A wiper-type gearmotor works each arm of a sparring machine through this crank, 20 of which are needed a year. With the motor shaft's axis and the crank's inboard face as datum, the shaft enters from inboard with a splined cone, 12 mm across at that face and narrowing by 1 in 3, and an M8 nut with a 17.9 mm flange draws the crank on from outboard; a link pin with a 10 mm spigot stands outboard at 45 mm from the axis, and a 33 mm plastic timing cam lies against the inboard face, clocked by one M4 screw at 12 mm from the axis on the line to the pin. The motor can stall at 25 N m, but a clutch beyond the link slips first and holds the load on the pin to 300 N, which acts 19 mm outboard of the datum face.

Everything here lies in one plane, so the crank is a flat lever, laser-cut from 6 mm S355. Only the taper is milled, after cutting. The pin is welded in and the piece zinc plated.

The outline is a belt round two circles. The one at the shaft has the cam's own radius, 16.5 mm, and backs it fully. The one at the pin has 11 mm, which leaves 6 mm of steel round the 10.1 mm hole. At the pin's hole the lever is about 22 mm wide, of which the hole leaves 12 mm, and the overhanging link bends it there with 300 N × 16 mm = 4.8 N m, or some 66 MPa, against a yield point of 355 MPa. Stiffness under the cone matters more than strength.

The tapered hole runs from 12 to 10 mm through the full thickness, so that the splines can bite as deep as the plate allows. The M4 hole is countersunk on the outboard face, because the nut's flange reaches 9 mm from the axis and would foul a raised head.

The part in OpenSCAD (millimetres):

```openscad
// Crank.

$fn = 96;

M4_HOLE = 4.5;
M4_SINK = 9.2;
CRANK_THROW = 45;
LEVER_T = 6;
PIN_SPIGOT_D = 10;
CAM_R = 16.5;
CAM_SCREW_R = 12;  // it is screwed to the crank, which clocks it
SHAFT_D = 12;
SHAFT_TAPER = 3;  // wiper motor: its splined cone of 1 in 3 bites into the crank; the splines are not drawn
eps = 0.01;

// The radius of the motor shaft's cone so far above its root.
function cone_r(height) = (SHAFT_D - height / SHAFT_TAPER) / 2;

module outline() {
    hull() {
        circle(r = CAM_R);
        translate([CRANK_THROW, 0]) circle(r = PIN_SPIGOT_D / 2 + LEVER_T);
    }
}

// A through hole with a 90 degree countersink, down from the top of the lever.
module countersunk_hole() {
    sink = (M4_SINK - M4_HOLE) / 2;
    translate([0, 0, -eps])
        cylinder(h = LEVER_T + 2 * eps, d = M4_HOLE);
    translate([0, 0, LEVER_T - sink])
        cylinder(h = sink + eps, r1 = M4_HOLE / 2, r2 = M4_SINK / 2 + eps);
}

module arm() {
    difference() {
        linear_extrude(height = LEVER_T) outline();
        translate([0, 0, -eps])
            cylinder(h = LEVER_T + 2 * eps, r1 = cone_r(-eps), r2 = cone_r(LEVER_T + eps));
        translate([CRANK_THROW, 0, -eps])
            cylinder(h = LEVER_T + 2 * eps, r = PIN_SPIGOT_D / 2 + 0.05);
        translate([CAM_SCREW_R, 0, 0])
            countersunk_hole();
    }
}

arm();
```
